- Two of these hold the foot of a robot's display bracket off the controller board, so that thin wires can run between them. 40 a year.
- Datum: the middle of the seat, on the board's top.
- Two M2.5 screws pass down through foot, seat and board, 8 mm ahead of and behind the middle.
- Board (1.6 mm thick) and foot (2 mm) both have 2.2 mm holes, 2.5 ahead of and behind the middle. Nothing may stick out under the board, where chips sit.
- The wires are 0.8 mm thick and need 2 mm of height.
- The foot has to stay in place by itself until its screws are in.
- A push on the display loads each seat with 10 N rearwards and 36 N down at its rear screw.

Loose spacers would fall over before the long screws arrive, so each seat is one bar that serves two screws and locates itself.

- **Bar:** it is 3 mm high, which leaves the wires ample room, and 7 mm wide. That leaves 2.1 mm of nylon on each side of a 2.8 mm screw hole.
- **Dowels:** two 2 mm pins stand out of both faces, with 0.2 mm of play in their holes. They are 1.1 mm long, so they end 0.5 mm short of the board's underside. They need that much: a 1.6 mm board may be only 1.44 mm thick and a printed pin 0.3 mm too long, which leaves 0.04 mm. A 1.5 mm pin would then stick out by 0.36 mm among the chips.
- **Strength:** if the pins took all the rearward load, each would see 5 N / 3.1 mm² = 1.6 MPa.
- **Process:** pins on both faces would need supports on a filament printer and two set-ups on a mill. Nylon powder printing makes them in one go.
- **Fitting:** the pins' ends are chamfered by 0.3 mm to find their holes.
- **Tipping:** the pins keep the foot from sliding, but not from tipping. The display's centre of gravity lies about 6 mm ahead of the seats' front ends and 26 mm above them, so on a level bench it falls forward until a screw is in. For this step the robot's nose is therefore propped up by 25°; the weight then acts 26 × tan 25° − 6 = 6 mm behind those ends, and the foot stays put.

The part in CadQuery (millimetres):

```python
"""Face seat. A bar between the controller and the bracket's foot, with two dowels into each."""

import cadquery as cq

SIDES = (1, -1)  # left, right
CELL_PITCH = 14.8
STACK_FRONT, STACK_MIDDLE, STACK_REAR = ([(s * CELL_PITCH, y) for s in SIDES] for y in (-11, 5, 34))
SCREW_HOLE = 2.8  # clearance for M2.5
SEAT_W = 7
SEAT_H = 3
DOWEL_D = 2
DOWEL_H = 1.1  # a long pin still ends inside a thin board
DOWEL_PITCH = 5
SEAT_SPAN = STACK_MIDDLE[0][1] - STACK_FRONT[0][1]

dowels = (
    cq.Workplane("XY", origin=(0, 0, -DOWEL_H))
    .pushPoints([(0, s * DOWEL_PITCH / 2) for s in SIDES])
    .circle(DOWEL_D / 2)
    .extrude(SEAT_H + 2 * DOWEL_H)
)

seat = (
    cq.Workplane("XY")
    .slot2D(SEAT_SPAN + SEAT_W, SEAT_W, 90)
    .pushPoints([(0, s * SEAT_SPAN / 2) for s in SIDES])
    .circle(SCREW_HOLE / 2)
    .extrude(SEAT_H)
    .union(dowels)
    .faces("<Z or >Z")
    .edges()
    .chamfer(0.3)
)

result = seat
```
